Piezo drives, up to 180 N each, shift this platform ±0.05 mm in X and Y, stopped at 0.16 mm, inside a frame 24.5 mm high. Positions run from its axis, heights from the base below. 50 a year.
- Payload 2 kg: four M2.5 on a 63 mm square, two 2 mm pins 80 mm apart diagonally.
- Light path 50 x 50 mm, corners R5.
- Leaves clamp front and rear, 35.4 mm out: M2 at ±19.5 mm, 7.45 and 17.05 mm high.
- Frame's nut bars at left and right, in to 32.9 mm, at ±19.5 mm.
- Left and rear: 3 mm strut, central, 12.25 mm high, in to 27.5 mm, held by an M3 set screw from below, 29.35 mm out.
- Front and right: 13.2 mm sensor targets on 10 x 1 mm washers, faces 35 mm out.
- Stop pins 2.68 mm, 5.2 mm left of struts, 11.5 mm left of targets, from outside.
- Yaw guide below 3.4 mm: M2 at x 4.8 and 9.8, y ±30.6 mm.

A light, stiff ring suits a part that must be moved quickly and mustn't flex between its drives and its targets. It is milled from 7075-T6.

The aperture is 52 mm square with R5 corners, 1 mm clear of the light path on each side. With a 70 mm outside that leaves walls 9 mm thick. The strut bores go 8 mm deep without breaking through.

The top stands at 25 mm, so a flat sample holder clears the frame by 0.5 mm. At the front it must stop short of the frame's cable socket, which stands 29 mm high from 39 mm out, and of its plug. The underside hovers 0.5 mm above the base. Outside a 1.2 mm rim round the aperture it is cut back to 3.4 mm, which makes room for the yaw guide.

Pads stand 0.4 mm proud where the leaves clamp. Notches beside the nut bars leave 0.4 mm, more than the 0.16 mm to the stops. The 3 mm stop holes give each 2.68 mm pin exactly that 0.16 mm. A lower chamfer leads the platform in between the leaves.

The part in CadQuery (millimetres):

```python
"""Platform. The origin is the frame's centre, at the base; the platform's axis stands at x 2.5, y -2.5."""

import math
import cadquery as cq

M2 = (2, 0.4, 1.6, 2.4)
M2_5 = (2.5, 0.45, 2.05, 2.9)
M3 = (3, 0.5, 2.5, 3.4)
MOUTH = 0.3  # lead-in at tapped and reamed holes
SIDE = 100
FRAME_H = 24.5
MID = FRAME_H / 2  # height of the drives' force
OFFSET = 2.5  # the platform lies this far to the right and to the front
CENTRE = (OFFSET, -OFFSET)
DRIVE_FACE = SIDE / 2 + OFFSET
PLATFORM, PLATFORM_R = 70, 0.5
PLATFORM_Z0, PLATFORM_Z1 = 0.5, 25
LIP_Z = 22
LIP_EDGE = 0.3
PLATFORM_LEAD = 0.8  # chamfer that leads it in between the leaves
APERTURE, APERTURE_R, APERTURE_EDGE = 52, 5, 0.5  # 50 x 50 clear
LOAD_SQUARE, LOAD_DEPTH = 63, 7.5  # four M2.5
DOWEL_SPAN, DOWEL_D, DOWEL_DEPTH = 80, 2, 5  # two ISO 2338 pins on a diagonal
WINDOW_AT, WINDOW_L, WINDOW_R = 19.5, 7.5, 0.8
WINDOW_IN, WINDOW_OUT = 34.3, 36.5  # each window spans the slit, from the platform's edge into the frame's
PORT_D = 3  # hole in the aperture's right wall; its fellow in the rear wall is a leaf's M2 hole run through
LEAF_AT = 35.4  # inner face
WALL_R = 2.6  # inside corners of the tall walls
BAR_W = 7
NUT_T = 2.5
BAR_SCREW = 4.8  # above and below mid-height
BAR_ROOM, BAR_NOTCH_L = 0.4, 11.2
LEAF_HOLE_DEPTH = 5.5
GUIDE_Z = 3.4
RIM_T = 1.2  # what is left of the platform's underside, round the aperture
PAD_HOLE_DEPTH = 5
PLATFORM_PAD_X, PLATFORM_PAD_Y = (4.8, 9.8), 30.6  # their screws
PLATE_T = 3.8
STRIP_T = 0.3
STRIP_BACK = PLATE_T + STRIP_T
CARRIER_FLOOR = 0.8
STRUT_D = 3
STRUT_HEAD_L, STRUT_NECK_L, STRUT_WAIST_L, STRUT_END_L = 3.9, 2.6, 7.3, 3.7
STRUT_L = STRUT_HEAD_L + 2 * STRUT_NECK_L + STRUT_WAIST_L + STRUT_END_L
STRUT_START = STRIP_BACK + CARRIER_FLOOR
STRUT_PASS_D = 4
STRUT_PASS_DEPTH = 2.4
STRUT_HOLE_DEPTH = 8
LOCK_AT = DRIVE_FACE - (STRUT_START + STRUT_L - STRUT_END_L / 2)  # the set screw, from the platform's centre
LOCK_BORE_DEPTH = 1.6
LOCK_DEPTH = 9.3
DRIVE_STOP, SENSOR_STOP = (-5.2, 0), (-11.5, 0)  # one pin in each side, so two opposite ones end each axis's travel
STOP_D = 3
STOP_HOLE_DEPTH = 4
ALUMINA_D = 10
ALUMINA_T = 1
ALUMINA_SEAT = 0.3
GLUE = 0.05
TARGET_T = 1.5
TARGET_POCKET_D = 15
LEAD_R = 10.5
LEAD_ANGLE = 210
LEAD_GROOVE_W = 3.4


def side(out, distance):
    """The upright plane that faces `out` at that distance from the platform's centre, its origin at mid-height."""
    return cq.Plane(
        origin=(OFFSET + out[0] * distance, -OFFSET + out[1] * distance, MID),
        xDir=(-out[1], out[0], 0),
        normal=(*out, 0),
    )


def polar(r, degrees):
    return r * math.cos(math.radians(degrees)), r * math.sin(math.radians(degrees))


LEFT, REAR, FRONT, RIGHT = (-1, 0), (0, 1), (0, -1), (1, 0)
BAR_SCREWS = [(x, y) for x in (-WINDOW_AT, WINDOW_AT) for y in (-BAR_SCREW, BAR_SCREW)]
PLATFORM_PADS = [(x, k * PLATFORM_PAD_Y) for k in (1, -1) for x in PLATFORM_PAD_X]
DOWELS = [(k * DOWEL_SPAN / math.sqrt(8),) * 2 for k in (-1, 1)]
LOCKS = [(-LOCK_AT, 0), (0, LOCK_AT)]


def level(z):
    """The level plane at height z, its origin on the platform's centre."""
    return cq.Plane(origin=(*CENTRE, z), xDir=(1, 0, 0), normal=(0, 0, 1))


def from_below(z):
    """The same plane seen from below; y is mirrored."""
    return cq.Plane(origin=(*CENTRE, z), xDir=(1, 0, 0), normal=(0, 0, -1))


def mirrored(places):
    return [(x, -y) for x, y in places]


def run_out(depth):
    """How far beside a step of that depth the centre of a wall's corner radius lies."""
    return math.sqrt(WALL_R**2 - (WALL_R - depth) ** 2)


def drill_shape(d, depth, mouth=0, point=True):
    """The room that a drill leaves below z = 0, with a 90 degree mouth of that diameter."""
    rim = [(mouth / 2, 0), (d / 2, (d - mouth) / 2)] if mouth else [(d / 2, 0)]
    tip = (0, -depth - point * d / 2 * math.tan(math.radians(31)))
    return (
        cq.Workplane("XZ")
        .polyline([(0, 0), *rim, (d / 2, -depth), tip])
        .close()
        .revolve(360, (0, 0, 0), (0, 1, 0))
        .val()
    )


def drill(plane, places, *sizes, **how):
    """The room that drills leave in the plane at those places."""
    hole = drill_shape(*sizes, **how)
    return cq.Workplane(plane).pushPoints(places).eachpoint(lambda loc: hole.moved(loc), useLocalCoordinates=True)


def tapped(thread):
    return thread[0] + 2 * MOUTH


def rounded(length, width, radius):
    return cq.Sketch().rect(length, width).vertices().fillet(radius)


def windows():
    across, width = WINDOW_IN + WINDOW_OUT, WINDOW_OUT - WINDOW_IN
    height = PLATFORM_Z1 - LIP_Z
    front_rear = (
        cq.Workplane(level(LIP_Z))
        .rarray(2 * WINDOW_AT, across, 2, 2)
        .rect(WINDOW_L, width)
        .extrude(height)
        .edges("|Z")
        .fillet(WINDOW_R)
    )
    left_right = (
        cq.Workplane(level(LIP_Z))
        .rarray(across, 2 * WINDOW_AT, 2, 2)
        .rect(width, WINDOW_L)
        .extrude(height)
        .edges("|Z")
        .fillet(WINDOW_R)
    )
    return front_rear.union(left_right)


def walls():
    """The platform below its lip: pads for the leaves on the front and rear, room for the nut bars on the left and right."""
    blend = run_out(LEAF_AT - PLATFORM / 2)
    half, flat = PLATFORM / 2, PLATFORM / 2 - PLATFORM_R
    height = LIP_Z - GUIDE_Z
    outline = cq.Workplane(level(GUIDE_Z)).moveTo(half, -flat)
    for k in (1, -1):  # right and rear, then left and front
        outline = outline.lineTo(k * half, k * flat).radiusArc((k * flat, k * half), -PLATFORM_R)
        for x in (WINDOW_AT, -WINDOW_AT):
            outline = (
                outline.lineTo(k * (x + BAR_W / 2 + blend), k * half)
                .radiusArc((k * (x + BAR_W / 2), k * LEAF_AT), WALL_R)
                .lineTo(k * (x - BAR_W / 2), k * LEAF_AT)
                .radiusArc((k * (x - BAR_W / 2 - blend), k * half), WALL_R)
            )
        outline = outline.lineTo(-k * flat, k * half).radiusArc((-k * half, k * flat), -PLATFORM_R)
    notches = (
        cq.Workplane(level(GUIDE_Z))
        .rarray(2 * (LEAF_AT - NUT_T - BAR_ROOM) + BAR_NOTCH_L, 2 * WINDOW_AT, 2, 2)
        .rect(BAR_NOTCH_L, BAR_NOTCH_L)
        .extrude(height)
        .edges("|Z")
        .fillet(WALL_R)
    )
    return outline.close().extrude(height).cut(notches)


def target_pocket(plane, depth):
    """With a groove in which the target's lead bends."""
    groove = (
        cq.Workplane(plane)
        .pushPoints([polar(LEAD_R / 2, LEAD_ANGLE)])
        .slot2D(LEAD_R + LEAD_GROOVE_W, LEAD_GROOVE_W, LEAD_ANGLE)
        .extrude(-depth)
    )
    return cq.Workplane(plane).circle(TARGET_POCKET_D / 2).extrude(-depth).union(groove)


LOAD_HOLES = [(i * LOAD_SQUARE / 2, j * LOAD_SQUARE / 2) for i in (-1, 1) for j in (-1, 1)]
REAR_PORT, RIGHT_PORT = (-WINDOW_AT, BAR_SCREW), (WINDOW_AT, -BAR_SCREW)
WALL_T = (PLATFORM - APERTURE) / 2
RIM = (APERTURE + 2 * RIM_T, APERTURE + 2 * RIM_T, APERTURE_R + RIM_T)
TARGET_DEPTH = TARGET_T + ALUMINA_T

top, under = level(PLATFORM_Z1), from_below(GUIDE_Z)

lip = (
    cq.Workplane(level(LIP_Z))
    .placeSketch(rounded(PLATFORM, PLATFORM, PLATFORM_R))
    .extrude(PLATFORM_Z1 - LIP_Z)
    .faces(">Z")
    .edges()
    .chamfer(LIP_EDGE)
    .cut(windows())
)
lead_in = (
    cq.Workplane(level(GUIDE_Z))
    .placeSketch(rounded(*[2 * (LEAF_AT - PLATFORM_LEAD)] * 2, PLATFORM_R))
    .extrude(PLATFORM_Z1, taper=-45)
)
rim = cq.Workplane(level(PLATFORM_Z0)).placeSketch(rounded(*RIM)).extrude(GUIDE_Z - PLATFORM_Z0)
aperture = cq.Workplane(level(0)).placeSketch(rounded(APERTURE, APERTURE, APERTURE_R)).extrude(PLATFORM_Z1)
platform = lip.union(walls()).intersect(lead_in).union(rim).cut(aperture)

# the aperture's edges, above and below
reach = (APERTURE + RIM_T) / 2
around_aperture = cq.selectors.BoxSelector(
    (CENTRE[0] - reach, CENTRE[1] - reach, PLATFORM_Z0 - 1),
    (CENTRE[0] + reach, CENTRE[1] + reach, PLATFORM_Z1 + 1),
    boundingbox=True,
)
platform = platform.faces("<Z or >Z").edges(around_aperture).chamfer(APERTURE_EDGE)

platform = platform.cut(drill(top, LOAD_HOLES, M2_5[0], LOAD_DEPTH, tapped(M2_5) + MOUTH))
platform = platform.cut(drill(top, DOWELS, DOWEL_D, DOWEL_DEPTH, DOWEL_D + 2 * MOUTH))
for out in (LEFT, REAR):
    wall = side(out, PLATFORM / 2)
    platform = (
        platform.cut(drill(wall, [(0, 0)], STRUT_D, STRUT_HOLE_DEPTH, point=False))
        .cut(drill(wall, [(0, 0)], STRUT_PASS_D, STRUT_PASS_DEPTH))
        .cut(drill(wall, [DRIVE_STOP], STOP_D, STOP_HOLE_DEPTH, STOP_D + 2 * MOUTH, point=False))
    )
platform = (
    platform.cut(drill(under, mirrored(LOCKS), M3[3], LOCK_BORE_DEPTH))
    .cut(drill(under, mirrored(LOCKS), M3[0], LOCK_DEPTH))
    .cut(drill(under, mirrored(PLATFORM_PADS), M2[0], PAD_HOLE_DEPTH, tapped(M2)))
)
for out in (FRONT, RIGHT):
    wall = side(out, PLATFORM / 2)
    platform = (
        platform.cut(target_pocket(wall, TARGET_DEPTH - ALUMINA_SEAT))
        .cut(drill(wall, [(0, 0)], ALUMINA_D + 2 * GLUE, TARGET_DEPTH, point=False))
        .cut(drill(wall, [SENSOR_STOP], STOP_D, STOP_HOLE_DEPTH, STOP_D + 2 * MOUTH, point=False))
    )
for out in (FRONT, REAR):
    platform = platform.cut(drill(side(out, LEAF_AT), BAR_SCREWS, M2[0], LEAF_HOLE_DEPTH, tapped(M2)))
platform = platform.cut(drill(side(REAR, LEAF_AT), [REAR_PORT], M2[0], WALL_T + 1))
platform = platform.cut(drill(side(RIGHT, PLATFORM / 2), [RIGHT_PORT], PORT_D, WALL_T + 1))

result = platform
```
